- Seals a cast cover to the open back of a robot's elbow casing, with a motor and plugs behind it.
- Rim of the casing: 136 mm wide, 113 high, corners of 16 mm radius, 6 mm wide; top and bottom slope by 1.2° toward both sides, from a line 88 mm from the left edge seen from behind, where the height is measured.
- The cover's rim follows the same outer line and is 4 mm wide.
- Two M4 screws, 8 mm in from the left and right edges, 57 mm above the lowest point of the lower edge.
- The gap between the tightened rims is 0.8 mm.
- It keeps out grinding dust and oil mist, and must survive being opened for service.
- Yearly need: 1,000.

Oil mist rules out natural rubber, and a liquid gasket would have to be scraped off at every opening. A flat NBR gasket suits both needs.

It is 1 mm thick, so the 0.8 mm gap squeezes it by 20 %. Its band is 6 mm wide and follows the casing's rim, so the cover's 4 mm rim still lands on rubber if the gasket sits a little off.

The screws stand inside the band. Round each one the band grows into an eye of 11 mm with a 4.5 mm hole. The eyes seal the screws and also hold the gasket in place while the cover goes on.

The shape is flat with one thickness, so a steel-rule die cuts it from sheet in one stroke. With only two screws, the middle of the top and bottom edges is squeezed least; that is where to look for a leak.

The part in build123d (millimetres):

```python
"""Rear cover gasket.

The origin lies on the elbow's axis, not on the rim: x points out of the casing's back, y to the right seen from behind, z up.
The casing's rim has its face at x = 38, its left edge at y = -88 and its lowest point at z = 93.
"""

import math
from collections import namedtuple
from build123d import *

Holes = namedtuple("Holes", "name side at level d depth kind frame", defaults=["drill", Location()])  # drill, ream, pin (blind, reamed), sink, tap, through, plug
CENTRE = (0, 0)
DRAFT = 1.2
CLEAR = {3: 3.4, 4: 4.5, 5: 5.5, 6: 6.6, 8: 9, 10: 11}
GASKET = 1
CASING_BACK = 38
CASING_NEAR = -88
CASING_FAR = 48
CASING_WALL = 6
CASING_ROWS = [(-93, -68, 100, 204, 34), (-73, -80, 95, 206, 24), (-50, CASING_NEAR, 93, 206, 16), (CASING_BACK + 4, CASING_NEAR, 93, 206, 16)]  # x, near side, bottom, top, corner
REAR_COVER_TAPS = Holes("rear cover", "+X", [(-80, 150), (40, 150)], CASING_BACK, 4, 10, "tap")


def spot(axis, level, at):
    return Vector({"X": (level, at[0], at[1]), "Y": (at[0], level, at[1]), "Z": (at[0], at[1], level)}[axis[-1]])


def way_of(side):
    return spot(side, -1 if side[0] == "-" else 1, CENTRE)


def sketch(corners, axis="Z", level=0, inset=0):
    """The face inside an outline with rounded corners, set in by inset."""
    points = [Vector(c[0], c[1]) for c in corners]
    hand = math.copysign(1, sum(a.cross(b).Z for a, b in zip(points, points[1:] + points[:1])))
    turns = []
    for k, corner in enumerate(corners):
        come, go = (points[k] - points[k - 1]).normalized(), (points[(k + 1) % len(points)] - points[k]).normalized()
        angle = math.atan2(come.cross(go).Z, come.dot(go))
        tip = points[k] + Vector(-come.Y - go.Y, come.X + go.X) * (hand * inset / (1 + come.dot(go)))
        if len(corner) > 2 and corner[2]:
            radius = max(corner[2] - inset * math.copysign(1, angle * hand), 0.5)
            reach = radius * math.tan(abs(angle) / 2)
            turn = [tip - come * reach, tip + (go - come).normalized() * (math.hypot(radius, reach) - radius), tip + go * reach]
        else:
            turn = [tip]
        turns.append([spot(axis, level, (p.X, p.Y)) for p in turn])
    edges = []
    for turn, following in zip(turns, turns[1:] + turns[:1]):
        if len(turn) == 3:
            edges.append(Edge.make_three_point_arc(*turn))
        if (following[0] - turn[-1]).length > 1e-6:
            edges.append(Edge.make_line(turn[-1], following[0]))
    return Face(Wire(edges))


def turned(profile, axis="Z", at=CENTRE, mode=Mode.ADD):
    """A profile of (diameter, height) revolved about an axis."""
    frame = Plane(spot(axis, 0, at), x_dir=(0, 1, 0) if axis == "X" else (1, 0, 0), z_dir=way_of(axis))
    half = sketch([(p[0] / 2, *p[1:]) for p in profile], "Y").moved(frame.location)
    return revolve(half, Axis(frame.origin, frame.z_dir), mode=mode)


def rod(d, axis, start, end, at=CENTRE, draft=0, mode=Mode.ADD):
    """A cylinder, or with draft a cone that narrows toward its end."""
    return turned([(0, start), (d, start), (d - 2 * abs(end - start) * math.tan(math.radians(draft)), end), (0, end)], axis, at, mode)


def bores(d, axis, start, end, places):
    add([rod(d, axis, start, end, at, mode=Mode.PRIVATE) for at in places], mode=Mode.SUBTRACT)


def casing_section(x, near, bottom, top, corner, wall=0, far=CASING_FAR):
    slope = math.tan(math.radians(DRAFT))
    return sketch([(0, bottom), (far, bottom + slope * far, corner), (far, top - slope * far, corner), (0, top),
                   (near, top + slope * near, corner), (near, bottom - slope * near, corner)], "X", x, wall)


with BuildPart() as gasket:
    extrude(casing_section(CASING_BACK, *CASING_ROWS[-1][1:]), GASKET, dir=(1, 0, 0))
    extrude(casing_section(CASING_BACK, *CASING_ROWS[-1][1:], CASING_WALL), GASKET, dir=(1, 0, 0), mode=Mode.SUBTRACT)
    for at in REAR_COVER_TAPS.at:
        rod(11, "X", CASING_BACK, CASING_BACK + GASKET, at)
    bores(CLEAR[4], "X", CASING_BACK, CASING_BACK + GASKET, REAR_COVER_TAPS.at)

result = gasket.part
```
